Both sides of a robot's wrist fork are open: a belt runs in one, two leads coil in the other. Each needs closing, 600 covers a year.

- Datum: wrist axis and fork face; x rearward along the fork.
- Fork face: round end of 50 mm radius, then 84 mm wide, ending at x 186.
- M3 threads at x −45.5, y 0; x 65 and 117, y ±37; x 177, y ±31.
- Opening: 41 mm radius at the axis, then a channel 52 mm wide to a motor bay at x 141, up to 68 mm long and 65 mm wide.
- Belt side: pulleys at x 0 and 141, up to 13.5 mm radius, standing up to 11.2 mm above the face. The leads, 5.5 and 5 mm thick, are kept to the same room.
- Gasket 0.8 mm when squeezed.
- IP54, knocks from tools and fixtures.

The opening, the threads and the pulleys are all symmetrical about the fork's long axis, so one cover can serve both sides. That doubles the number from one pattern.

It needs a hollow hump and must survive knocks. Moulded plastic would need a costly tool for 600 a year, so I sand cast it in A356, rim up and without a core. Then it is faced, drilled and painted.

The flat rim is 5 mm thick and follows the fork's outline. Over the belt a hump rises to 16 mm with walls of 3.5 mm. Inside it is 12.5 mm high, and with the gasket this leaves 2.1 mm above the pulleys. Its sides slope, which helps it out of the sand and lets fixtures glance off. A ramped shoulder closes it at the rear. Beside the hollow this shoulder is solid, up to 16 mm thick, and among such thin walls it would shrink porous. So each side of it needs a feeder on the rim, cut off before facing.

Seven screws hold it. Their seats are cut down to 4 mm above the joint, so all seven have the same length. At the round end a round seat would leave a lip only 0.25 mm thick at the rim's top edge, which would chip. So that seat is milled out through the edge, 6.5 mm wide, before painting.

CAD program (CadQuery, mm):

```python
"""Side cover. The wrist axis is at x = -420; z = 0 is the cover's joint face, 0.8 above the fork face."""

import math
import cadquery as cq

J5_X = -420  # wrist axis
SEAL_GAP = 0.8
M3_CLEAR, M3_SINK = 3.4, 6.5

FORK_R = 50
FORK_H = 42
COVER_T, COVER_H, COVER_WALL, COVER_REAR = 5, 16, 3.5, -236
BULGE_R, BULGE_W, BULGE_SLOPE = 37, 26, 6.5
RAMP_X = (-292, -268, -247)
COVER_BOLTS = [(J5_X - 45.5, 0), (-303, 37), (-355, 37), (-355, -37), (-303, -37), (-243, 31), (-243, -31)]


def keyhole(z, r, half, rear, blend):
    """A round end at the wrist axis with a straight tail."""
    dx = math.sqrt((r + blend) ** 2 - (half + blend) ** 2)
    x = J5_X + dx  # where the blend meets the straight side
    t = r / (r + blend)
    tx, ty = J5_X + dx * t, (half + blend) * t  # where it meets the round end
    return (
        cq.Workplane("XY", origin=(0, 0, z))
        .moveTo(rear, 5 - half)
        .lineTo(rear, half - 5)
        .tangentArcPoint((rear - 5, half), relative=False)
        .lineTo(x, half)
        .tangentArcPoint((tx, ty), relative=False)
        .tangentArcPoint((tx, -ty), relative=False)
        .tangentArcPoint((x, -half), relative=False)
        .lineTo(rear - 5, -half)
        .tangentArcPoint((rear, 5 - half), relative=False)
        .close()
        .val()
    )


def rounded(z, a, b, h):
    """A rectangle from x = a to b with rounded corners."""
    wire = cq.Wire.makePolygon([cq.Vector(*p, z) for p in ((a, -h), (b, -h), (b, h), (a, h))], close=True)
    return wire.fillet2D(4, wire.Vertices())


def loft(wires):
    return cq.Workplane(obj=cq.Solid.makeLoft(wires, True))


def side_cover_skin():
    s, (x0, x1, x2) = BULGE_SLOPE, RAMP_X
    plate = loft([keyhole(z, FORK_R - k, FORK_H - k, COVER_REAR - k, 50 + k)
                  for k, z in ((0, 0), (0.1, COVER_T - 1), (1, COVER_T))])
    bulge = loft([keyhole(z, BULGE_R - k, BULGE_W - k, x2 - 4 - k, 14 + k)
                  for k, z in ((-0.5, COVER_T - 1), (s - 1, COVER_H - 1), (s + 0.5, COVER_H))])
    ramp = loft([rounded(COVER_T - 1, x0, COVER_REAR - 1.5, FORK_H - 1.5),
                 rounded(COVER_H, x1, x2, FORK_H - 5)])
    return plate.union(bulge).union(ramp)


def side_cover_room():  # for the belt or the cable
    w = COVER_WALL
    return loft([keyhole(z, BULGE_R - w - k, BULGE_W - w - k, RAMP_X[2] - 2 - k, 14 + w + k)
                 for k, z in ((0, 0), (0.5, COVER_T - 1), (BULGE_SLOPE - 1.5, COVER_H - w))])


# Clearance holes, with counterbores above the heads' seats
seats = cq.Workplane("XY", origin=(0, 0, COVER_T - 1))
holes = (
    cq.Workplane("XY", origin=(0, 0, -SEAL_GAP))
    .pushPoints(COVER_BOLTS)
    .circle(M3_CLEAR / 2)
    .extrude(COVER_T - 1 + SEAL_GAP)
)
sinks = seats.pushPoints(COVER_BOLTS).circle(M3_SINK / 2).extrude(COVER_H)

# the seat at the round end runs out through the rim's edge
runout = (
    cq.Workplane("XY", origin=(0, 0, COVER_T - 1))
    .center(COVER_BOLTS[0][0] - 5, 0)
    .rect(10, M3_SINK)
    .extrude(COVER_H)
)

result = side_cover_skin().cut(side_cover_room()).cut(holes).cut(sinks).cut(runout)
```
